A servo motor stands upright on the moving carriage of a welding robot. Sheet walls surround it, and this part closes them at the top.

- The walls form a rectangle, 254 × 288 mm over their outer faces, of 2 mm stainless sheet. Their top edges lie level, 680 mm above the carriage.
- The motor ends about 88 mm below that edge and must not be touched.
- The part is joined permanently to the walls. The whole guard lifts off when screws at its foot are removed.
- Welding spatter and metal dust fall on it. It carries no working load.
- No sharp corners at hand height.
- 10 a year.

Nothing loads this lid, so it only has to stop spatter and take a weld. I cut it by laser from 2 mm 304 sheet, the same thickness and metal as the walls, so both edges melt alike and no paint is needed to stop rust.

The plate is 258 × 292 mm. That leaves 2 mm beyond the walls on every side, a ledge for a small fillet weld from outside, where the torch has room. A lid cut flush would need an edge weld and exact placing.

The corners have a 4 mm radius so that they don't catch a hand. There are no holes or folds: the guard's screws are at its foot, and an opening here would let spatter fall on the motor.

The model, in build123d:

```python
"""Guard roof."""

import math
from collections import namedtuple
from functools import cache
from build123d import *

PITCH = {3: 0.5, 4: 0.7, 5: 0.8, 6: 1, 8: 1.25, 10: 1.5, 12: 1.75, 16: 2, 20: 2.5, 24: 3}
GUARD = (250, 280, 680)
Bore = namedtuple("Bore", "name plane d depth over rough lead at", defaults=(0, 0, 0, 0, [(0, 0)]))
Flat = namedtuple("Flat", "name plane length width radius over at", defaults=([(0, 0)],))
Tapped = namedtuple("Tapped", "name plane at d depth fine", defaults=(0,))      # fine: the pitch, where it isn't the coarse one
DRILL_POINT, TAP_RUNOUT = 140, 3                # degrees; pitches drilled past a thread


def turned(profile):
    """The solid that (radius, z) points sweep about z."""
    with BuildPart() as solid:
        with BuildSketch(Plane.XZ):
            with BuildLine():
                Polyline(*[p for p, before in zip(profile, profile[-1:] + profile[:-1]) if p != before], close=True)
            make_face()
        revolve(axis=Axis.Z)
    return solid.part


def pitch_of(cut):
    return cut.fine or PITCH[cut.d]


def drill_point(d):
    return d / 2 / math.tan(math.radians(DRILL_POINT / 2))


def cutter(cut):
    """What one machined feature takes away."""
    if isinstance(cut, Flat):
        with BuildPart() as flat:
            with BuildSketch():
                if 2 * cut.radius < cut.width:
                    RectangleRounded(cut.length, cut.width, cut.radius)
                else:
                    SlotOverall(cut.length, cut.width)
            extrude(amount=cut.over)
        return flat.part
    r = cut.d / 2
    if isinstance(cut, Bore):
        return turned([(0, -cut.depth), (r, -cut.depth), (r, -cut.lead), (r + cut.lead, 0), (r + cut.lead, cut.over), (0, cut.over)])
    if isinstance(cut, Tapped):
        core, end = cut.d - pitch_of(cut), cut.depth + TAP_RUNOUT * pitch_of(cut)
        return turned([(0, -end - drill_point(core)), (core / 2, -end), (core / 2, -cut.depth), (r, -cut.depth), (r, 0), (0, 0)])
    return turned([(0, -cut.depth - drill_point(cut.d)), (r, -cut.depth), (r, 0), (0, 0)])


def machine(cuts):
    """Cuts the features into the part that is being built."""
    for cut in cuts:
        tool = cutter(cut)
        add([cut.plane * Pos(*at) * tool for at in cut.at], mode=Mode.SUBTRACT)


Plate = namedtuple("Plate", "length width thickness radius holes cuts", defaults=(0, (), ()))     # holes: (diameter, places), cut with the outline


def plate(size):
    with BuildPart() as piece:
        with BuildSketch():
            if size.radius:
                RectangleRounded(size.length, size.width, size.radius)
            else:
                Rectangle(size.length, size.width)
            for d, places in size.holes:
                with Locations(*places):
                    Circle(d / 2, mode=Mode.SUBTRACT)
        extrude(amount=size.thickness)
        machine(size.cuts)
    return piece.part


GUARD_T = 2
GUARD_ROOF = Plate(GUARD[0] + 8, GUARD[1] + 12, GUARD_T, 4)


@cache
def make_guard_roof():
    return plate(GUARD_ROOF)


result = make_guard_roof()
```
